This is the main return spring of a skateboard truck: a soft ring round a 9.5 mm bolt, squeezed between a steel dish and the rocking yoke above it.

With the dish's floor as datum, the yoke's flat seat is 13.0 mm up. The dish's floor is flat for 22.5 mm, and its wall is 26.8 mm across inside at 2 mm up. The yoke's seat is a recess 24.2 mm across, with a 16 mm hole in its middle. Adjustment moves the yoke 0.26 mm up or 1.06 mm down, and the ring must stay pressed throughout. At 15° of board lean the yoke tilts 17°.

Landings add 730 N. We want a medium ride for street use, stiffening as the lean grows, from 40,000 rings a year that live outdoors.

Urethane springs and damps in the 13 mm available. I choose TPU at 92 Shore A for a medium ride, injection moulded.

The ring is moulded 13.4 mm tall, so it starts 0.4 mm squeezed and still has about 0.14 mm at the loosest setting. At 15° of lean its edge is pressed about 12 x tan 17° = 3.7 mm, and the bulging wall then meets the dish, which stiffens it. A landing alone adds about 730 / 143 = 5 MPa on the flat ring that bears on the yoke.

The foot is 24.8 mm across, with 1 mm to swell inside the dish. The top is 23.8 mm, 0.2 mm clear all round in the yoke's recess. The widest line is 2 mm up, where the mould parts, and the wall tapers both ways from it. The bore is 9.7 mm at the top and opens by 1° a side towards the foot, so the core pulls out. Both outer edges are rounded 1.5 mm.

The part in CadQuery (millimetres):

```python
"""Lower bushing."""

from math import radians, tan
import cadquery as cq

LOWER_SEAT = 14.5
LOWER_DISH = dict(sheet=1.5, floor_d=22.5, rim_d=29.5, height=4.4)
BUSHING_BORE, PRELOAD = 9.7, 0.4  # the ring is moulded taller than it sits
LOWER_BUSHING = dict(wide_d=24.8, narrow_d=23.8, band=2, height=LOWER_SEAT - LOWER_DISH["sheet"] + PRELOAD, edge_r=1.5)


def slope(degrees):
    return tan(radians(degrees))


def bushing(wide_d, narrow_d, band, height, edge_r):
    """Urethane, 92 Shore A: a short band, then a cone. The mould parts between them."""
    bore, draft = BUSHING_BORE / 2, slope(1)
    return (
        cq.Workplane("XZ")
        .polyline([
            (bore + height * draft, 0),
            (wide_d / 2 - band * draft, 0),
            (wide_d / 2, band),
            (narrow_d / 2, height),
            (bore, height),
        ])
        .close()
        .revolve(360, (0, 0), (0, 1))
        # the outer rim of each end face
        .faces("|Z")
        .edges()
        .filter(lambda e: e.radius() > bore + 1)
        .fillet(edge_r)
    )


result = bushing(**LOWER_BUSHING)
```
